- The power button on the underside of a hand-sized flying toy. It passes a thumb's push up to a latching switch inside.
- Datum: the shoulder of the switch's stem, released; distances run downward.
- The shoulder is 3.0 mm square. Below it the stem ends in a 2.0 mm square tip, 2.2 mm long. The part must stay on it by itself.
- The switch latches at 1.5 mm of travel, bottoms at 2.5 mm and needs 3 N. A hard thumb must not load the switch or its circuit board.
- The belly's floor lies from 5.3 to 6.2 mm, with a 4.6 mm round hole on the axis. Its underside is flat for 4 mm round the axis.
- The table is at 21.2 mm; the craft must not stand on the button.
- Fitted from below, after the switch is in place.
- 150,000 a year.

The floor, not the switch, has to stop the thumb. So the button gets a 6.4 mm head outside the 4.6 mm hole. Released, the head's inner face is 8.4 mm under the stem's shoulder, which is 2.2 mm from the floor. With the button home on the shoulder, a push therefore passes the latch at 1.5 mm and lands on the belly 0.3 mm before the switch bottoms.

The shank is 4.2 mm across and runs in the hole with 0.2 mm all round. Once home, its top bears on the stem's shoulder, so the push does not go through the joint on the tip.

A square bore of 2.1 mm slides over the 2.0 mm tip and is glued to it. The cone at its mouth is 2.8 mm across and misses the tip's corners, which measure 2.83 mm, so the button has to be shifted and turned by feel until it drops onto the tip. The bore runs 7 mm deep, well past the tip, which keeps the shank from being a thick lump that would sink in the mould.

The bore is slack because a press fit could not be pressed home. A bore of 1.96 mm would take tens of newtons and the stem gives way at 3 N, so the switch would bottom at 2.5 mm while the floor stopped the head at 2.2 mm. The top would stay 0.3 mm short of the shoulder: the push would then go through the press fit, and the switch would bottom just as the head lands. The slack bore slides to the shoulder against the switch's own spring. A small drop of glue on one wall inside the bore holds it there, and leaves the air a way out. The button is fitted once the motors are held by their caps: the craft lies belly up until the glue sets, and loose motors would fall out.

ABS takes glue well and moulds cleanly, parted on the head's inner face. The head is 1 mm thick and ends 11.8 mm above the table.

CAD program (build123d, mm):

```python
"""Button. A cap on the switch's stem, which its top at z = 0 bears on.

z runs upward, so the brief's distances below the shoulder are negative here.
BELLY_LOW, BOARD_LOW and BUTTON_TOP are heights above the table.
"""

from build123d import *

DRAFT = 0.6
PLAY = 0.1
BELLY_LOW = 15.0
BOARD_LOW = 29.0
BUTTON_D = 4.2
BUTTON_HEAD = 6.4
BUTTON_BORE = 7.0
BUTTON_SLACK = 0.1  # room for glue: the switch's spring is too soft for a press fit
SWITCH, SWITCH_STEM, SWITCH_TIP = (5.8, 5.8, 5.0), (3.0, 2.8), (2.0, 2.2)  # self-locking push switch
BUTTON_TRAVEL = 2.2  # the head lands on the belly before the switch bottoms
BUTTON_TOP = BOARD_LOW - SWITCH[2] - SWITCH_STEM[1]
HIGH = (Align.CENTER, Align.CENTER, Align.MAX)


def prism(outline, start, end, taper=DRAFT, edge=0):
    """An outline at height start, drawn to height end; it narrows by taper, and its far edge is rounded."""
    way = 1 if end > start else -1
    with BuildPart() as part:
        extrude(outline.moved(Pos(Z=start)), amount=abs(end - start), dir=(0, 0, way))
        if taper:
            draft([f for f in part.faces() if abs(f.normal_at().Z) < 0.5], Plane.XY.offset(start), way * taper)
        if edge:
            fillet(part.edges().group_by(Axis.Z)[-1 if way > 0 else 0], edge)
    return part.part


def disc(diameter, at=(0, 0)):
    with BuildSketch() as sketch:
        with Locations(at):
            Circle(diameter / 2)
    return sketch.sketch


head = BELLY_LOW - BUTTON_TRAVEL - BUTTON_TOP
with BuildPart() as part:
    add(prism(disc(BUTTON_D), head, 0, 0.5, 0.3))
    add(prism(disc(BUTTON_HEAD), head, head - 1, 1, 0.5))
    Box(SWITCH_TIP[0] + BUTTON_SLACK, SWITCH_TIP[0] + BUTTON_SLACK, BUTTON_BORE, align=HIGH, mode=Mode.SUBTRACT)
    Cone(SWITCH_TIP[0] / 2 - PLAY, SWITCH_TIP[0] / 2 + 0.4, 0.5, align=HIGH, mode=Mode.SUBTRACT)

result = part.part
```
